- Keeps a thruster's propeller on its shaft and carries the hub's shape on into the jet.
- Datum: the hub's end face, 44 mm across, with a 10.3 mm bore. The 10 mm shaft, of 316 stainless steel, ends flush with it and has an M6 thread 14 mm deep.
- A cross pin drives the propeller and takes thrust toward the motor. Thrust the other way, up to 250 N, comes onto this piece.
- The thrusters reverse often, so the fastening must not shake loose. A wedge-locking washer pair, 10.8 mm across and 2.2 mm thick, is in stock.
- The duct's outlet plane lies 16 mm beyond the datum; stay inside it.
- Seawater to 1,500 m. Six a year.

Six pieces with a round shape are quick lathe work, so the cone is turned from 6061 bar. It is then anodised, because bare aluminium against the stainless shaft and screw would pit in seawater. The washer's teeth break that coat, so the pocket is filled with waterproof grease once the screw is tight, and its floor is checked for pitting whenever the propeller comes off.

It is 14 mm long, which leaves 2 mm to the outlet plane. The rear is 44 mm across to match the hub, with a 1 mm straight land instead of a sharp edge. From there it tapers to a 22 mm front with a 4 mm radius.

The screw's head must not stand in the jet. A pocket 11.5 mm wide and 9 mm deep takes the washer pair and the M6 head, 2.2 + 6 = 8.2 mm together. That leaves a 5 mm floor with a 6.6 mm hole. An M6 x 20 screw then reaches 20 − 5 − 2.2 = 12.8 mm into the shaft.

The washer pair locks the screw to the cone, but nothing keys the round cone to the shaft, so with the pair alone the two can unscrew together. The M6 thread is therefore also set with medium-strength thread locker, with the activator that stainless steel needs. The locker goes into the shaft's blind hole, where trapped air would push it off the screw, and cures for a day before the thruster runs. A hex key still undoes the screw; both threads are then cleaned and set afresh.

The reversed thrust spreads over the hub's face, about 1,440 mm², so the propeller sees under 0.2 MPa.

The model, in CadQuery:

```python
"""Propeller cone. Its front, in the jet, is at z = 0; the datum, the hub's end face, is at z = CONE_L, and z rises toward the motor.
Its screw has a wedge-locking washer pair under the head, and is set in the shaft with thread locker."""

import cadquery as cq

HUB_TIP_D = 44
CONE_L = 14
CLEAR = {3: 3.4, 4: 4.5, 5: 5.5, 6: 6.6, 8: 9, 10: 11}


def section(*corners):
    """The half section of a turned piece, from corners (diameter, z)."""
    return cq.Workplane("XZ").polyline([(d / 2, z) for d, z in corners]).close()


cone = (
    section((11.5, 0), (22, 0), (HUB_TIP_D, CONE_L - 1), (HUB_TIP_D, CONE_L), (CLEAR[6], CONE_L), (CLEAR[6], 9), (11.5, 9))
    .revolve(360, (0, 0, 0), (0, 1, 0))
    .faces("<Z")
    .edges(cq.selectors.RadiusNthSelector(-1))
    .fillet(4)
)

result = cone
```
